Two hardened steel arms of a hand tool swing 30° on each other about this pivot, which must hold them together for good without ever clamping them. Taking the plane where the arms touch as datum, the front arm has a 6.00 mm bore and is 3.9 mm thick at the floor of a 9.8 mm round recess; the rear arm, to which the pivot is fixed, is 4.3 mm thick with a 4.5 mm hole, chamfered 0.2 mm at the datum. The joint carries up to 530 N sideways and, in use, a 3.7 N·m twist that pries the plates apart about edges 7.5 mm from the axis; nothing may stand more than 6.3 mm from the datum on either side, both ends can be reached at assembly, the joint is oiled, and 20,000 are needed a year.

Fixed in one arm and free in the other suggests a stepped rivet. The 5.96 mm journal turns in the front bore with 0.04 mm of play. Its shoulder seats on the rear arm, and at 3.94 mm long it leaves 0.04 mm of end play once the tail is set.

The 4.5 mm tenon is the weakest section. It sees 530 / 15.9 = 33 MPa in shear, and the twist adds about 500 N of tension, or 31 MPa. The side load also acts 2 mm from the shoulder and bends the tenon: 530 × 2 / 8.9 = 119 MPa, if the shoulder takes no share. Together that makes about 160 MPa. Soft cold-heading steel C10C, which yields at some 250 MPa once drawn and headed, is enough, and it lets the tail be spun over to 7.5 mm across. The price is a journal softer than the arms, which relies on the oil.

I cold head the blank, grind the journal and the face under the head, because they set the play, and blacken it. The 9 mm head fits inside the recess. Head and tail are both 1.4 mm high and end 5.3 and 5.7 mm from the datum.

The model, in FreeCAD:

```python
"""Rivet. As set, with the shoulder at z = 0 and the factory head up."""

import FreeCAD as App
import Part
from FreeCAD import Vector

PLATE = 4.3  # thickness of each arm at the pivot, outside the recess
HEAD_D, HEAD_H, HEAD_R = 9, 1.4, 0.5
BORE_D, PLAY, END_PLAY = 6, 0.04, 0.04  # bore, spot face and rivet are ground
SPOT_DEPTH = 0.4
JOURNAL = PLATE - SPOT_DEPTH + END_PLAY
TENON_D = 4.5
TAIL_D, TAIL_H, TAIL_R = 7.5, 1.4, 1

tail = Part.makeCylinder(TAIL_D / 2, TAIL_H, Vector(0, 0, -PLATE - TAIL_H))
tail_rim = min(tail.Edges, key=lambda e: e.CenterOfMass.z)
tail = tail.makeFillet(TAIL_R, [tail_rim])

tenon = Part.makeCylinder(TENON_D / 2, PLATE, Vector(0, 0, -PLATE))
journal = Part.makeCylinder((BORE_D - PLAY) / 2, JOURNAL)

head = Part.makeCylinder(HEAD_D / 2, HEAD_H, Vector(0, 0, JOURNAL))
head_rim = max(head.Edges, key=lambda e: e.CenterOfMass.z)
head = head.makeFillet(HEAD_R, [head_rim])

result = tail.multiFuse([tenon, journal, head]).removeSplitter()
Part.show(result)
```
